If a robot's controller fails, this pin is the last thing that stops the swinging arm. It stands on a cast link and carries a rubber-like buffer ring that meets the casting of the neighbouring link.

- Seat: a round recess 72 across and 5 deep, floor at z = 0, with four M10 threads on a 54 circle; socket heads are 16 across
- Buffer ring: 26 bore, 50 outside, from z = 31 to z = 61, gripped so that it cannot rattle
- The ring is kept on by a 30 mm washer and an M6 screw in the pin's end
- After the ring is fully squeezed, about 430 J (estimated) may remain
- The pin must take this without snapping, and its root must give way below 1,700 N m so that the casting survives
- It is replaced after such a hit, with hand tools
- Factory air; 600 a year

The pin has to bend, so I want a ductile steel left soft: S355, turned from 75 mm bar and zinc-plated.

The root sets the size. At 355 MPa a 30 mm round yields fully at 355 × 30³ / 6 = 1,600 N m, just under the limit. The standard promises only 325 MPa in bar this thick and sets no upper bound, so each batch must be tested to yield below 375 MPa. Taking up 430 J at 1,600 N m bends it 430 / 1,600 = 0.27 rad, about 15°. A 3 mm fillet at the root keeps a crack from starting there.

The flange is 12 mm thick. It fills the recess, which takes the side load, while four M10 screws hold it down. Their heads clear the root fillet by 1 mm.

Above z = 31 the shank steps down to 26.6 mm. The step backs the ring, and the ring is stretched by 0.6 mm, so it grips. The end has an M6 thread, 12.5 mm deep.

The model, in CadQuery:

```python
"""Large stop pin."""

import math
import cadquery as cq

DRILL_POINT = 140
LARGE_STOP = dict(flange=72, thick=12, pcd=54, screw=10, shank=30, root=3, length=61, ring=(26, 50, 30))  # J1 and J2: bends at 1,600 N m
STOP_THREAD = 12.5
STOP_GRIP = 0.6  # a pin stretches its ring by so much
PITCH = {3: 0.5, 4: 0.7, 5: 0.8, 6: 1, 8: 1.25, 10: 1.5, 12: 1.75, 16: 2}
TAP_DRILL = {3: 2.5, 4: 3.3, 5: 4.2, 6: 5, 8: 6.8, 10: 8.5, 12: 10.2, 16: 14}
CLEAR = {3: 3.4, 4: 4.5, 5: 5.5, 6: 6.6, 8: 9, 10: 11, 12: 13.5, 16: 18}

SPIGOT_PLAY, BREAK = 0.04, 0.5  # off the shaft of a pilot; broken edges


def tapped(d, depth):
    """A blind thread, drilled three pitches deeper."""
    drill = TAP_DRILL[d] / 2
    drilled = depth + 3 * PITCH[d]
    point = drill / math.tan(math.radians(DRILL_POINT / 2))
    return (
        cq.Workplane("XZ")
        .polyline([(0, -drilled - point), (drill, -drilled), (drill, -depth), (d / 2, -depth), (d / 2, 0), (0, 0)])
        .close()
        .revolve(360, (0, 0, 0), (0, 1, 0))
    )


stop = LARGE_STOP
thick, root, length = stop["thick"], stop["root"], stop["length"]
flange, shank = (stop["flange"] - SPIGOT_PLAY) / 2, stop["shank"] / 2
seat, shoulder = (stop["ring"][0] + STOP_GRIP) / 2, length - stop["ring"][2]

# z = 0 in the recess
pin = (
    cq.Workplane("XZ")
    .moveTo(0, 0)
    .lineTo(flange - BREAK, 0)
    .lineTo(flange, BREAK)
    .lineTo(flange, thick - BREAK)
    .lineTo(flange - BREAK, thick)
    .lineTo(shank + root, thick)
    .tangentArcPoint((shank, thick + root), relative=False)
    .lineTo(shank, shoulder)
    .lineTo(seat, shoulder)
    .lineTo(seat, length - BREAK)
    .lineTo(seat - BREAK, length)
    .lineTo(0, length)
    .close()
    .revolve(360, (0, 0, 0), (0, 1, 0))
)

stop_holes = (
    cq.Workplane("XY")
    .polarArray(stop["pcd"] / 2, 45, 360, 4)
    .circle(CLEAR[stop["screw"]] / 2)
    .extrude(thick)
)

result = pin.cut(stop_holes).cut(tapped(6, STOP_THREAD).translate((0, 0, length)))
```
